A servo steers our model car by swinging an upright pin. We need the piece that passes this motion to the track rod.

Datum: centre of the rod's top face, x forward. The rod is a flat strut, 7.5 mm wide and 2.3 mm thick, lying across the car. It has keyholes at the middle and 15 mm to either side: 4.1 mm round, with an 8 × 3 mm slot along the rod. Quarter-turn rivets come up through two of them and clamp a total of 4.5 mm.

The acetal pin is 4.1 mm across and stands 9.5 mm in front of the rod's centre line. Pin and rod move on different arcs, so their distance changes by about 0.2 mm while the servo swings 30° each way. The pin pushes sideways with up to 10 N, off the rod's line, so it also tries to twist your part on the rod. Keep backlash small. It runs dry. 5,000 a year.

The rivets' grip leaves 2.2 mm of thickness on top of the 2.3 mm rod. I make a plate of 10 × 45 mm, with a tongue that reaches 20 mm forward.

The pin works in a slot 4.3 mm wide, about 0.2 mm of play, from 5.2 to 17.5 mm in front of the rod's centre line. That is longer than the arcs require. A leg of 2.35 mm remains on either side. The tongue's nose ties the two legs together but can sway with them, so I count on one leg alone, as a cantilever from the slot's rear end: it sees at most 10 × (9.7 − 5.2) = 45 N mm, about 22 MPa. Moist PA6 yields at roughly 45 MPa, so the leg holds.

The twist of 10 N × 9.5 mm should not fall on the rivets, which sit loosely in their keyholes. Four lips, 12 mm long and 1.8 mm deep, reach down beside the rod with 0.1 mm of play in all and keep the plate square.

PA6 runs well dry against the acetal pin. Everything draws up or down, so a two-plate injection mould is enough.

CAD program (FreeCAD, mm):

```python
"""Steering driver."""

import FreeCAD as App
import Part
from FreeCAD import Vector

GRID = 15
GROOVE_D = 4.1  # round part of the keyholes
BLEND = 0.4  # rounded upper edges
KEYHOLE_L, KEYHOLE_W = 8, 3
STRUT_W = 7.5
DRIVER_L, DRIVER_W, DRIVER_T, LIP_L, LIP_H = 45, 10, 2.2, 12, 1.8
TONGUE_L, TONGUE_W, SLOT_FROM, SLOT_TO, SLOT_W = 20, 9, 5.2, 17.5, 4.3


def keyhole():
    """The opening for a quarter-turn rivet, long along x."""
    opening = Part.makeBox(KEYHOLE_L, KEYHOLE_W, DRIVER_T, Vector(-KEYHOLE_L / 2, -KEYHOLE_W / 2, 0))
    corners = [e for e in opening.Edges if abs(e.CenterOfMass.z - DRIVER_T / 2) < 1e-4]
    opening = opening.makeFillet(0.6, corners)
    return opening.fuse(Part.makeCylinder(GROOVE_D / 2, DRIVER_T)).removeSplitter()


def slot(start, end, width):
    """A round-ended bar along x, as thick as the driver."""
    r = width / 2
    a, b = start + r, end - r
    edges = [
        Part.LineSegment(Vector(a, -r, 0), Vector(b, -r, 0)).toShape(),
        Part.Arc(Vector(b, -r, 0), Vector(end, 0, 0), Vector(b, r, 0)).toShape(),
        Part.LineSegment(Vector(b, r, 0), Vector(a, r, 0)).toShape(),
        Part.Arc(Vector(a, r, 0), Vector(start, 0, 0), Vector(a, -r, 0)).toShape(),
    ]
    return Part.Face(Part.Wire(edges)).extrude(Vector(0, 0, DRIVER_T))


driver = Part.makeBox(DRIVER_W, DRIVER_L, DRIVER_T, Vector(-DRIVER_W / 2, -DRIVER_L / 2, 0))
driver = driver.fuse(slot(0, TONGUE_L, TONGUE_W))
driver = driver.cut(slot(SLOT_FROM, SLOT_TO, SLOT_W)).removeSplitter()
upper = [e for e in driver.Edges if abs(e.CenterOfMass.z - DRIVER_T) < 1e-4]
driver = driver.makeFillet(BLEND, upper)

opening = keyhole().rotated(Vector(0, 0, 0), Vector(0, 0, 1), 90)
for y in (-GRID, 0, GRID):
    driver = driver.cut(opening.translated(Vector(0, y, 0)))

lip = (DRIVER_W - STRUT_W - 0.1) / 2
lips = [
    Part.makeBox(lip, LIP_L, LIP_H, Vector(x, y, -LIP_H))
    for x in (-DRIVER_W / 2, DRIVER_W / 2 - lip)
    for y in (-DRIVER_L / 2, DRIVER_L / 2 - LIP_L)
]
driver = driver.multiFuse(lips).removeSplitter()

result = driver
Part.show(result)
```
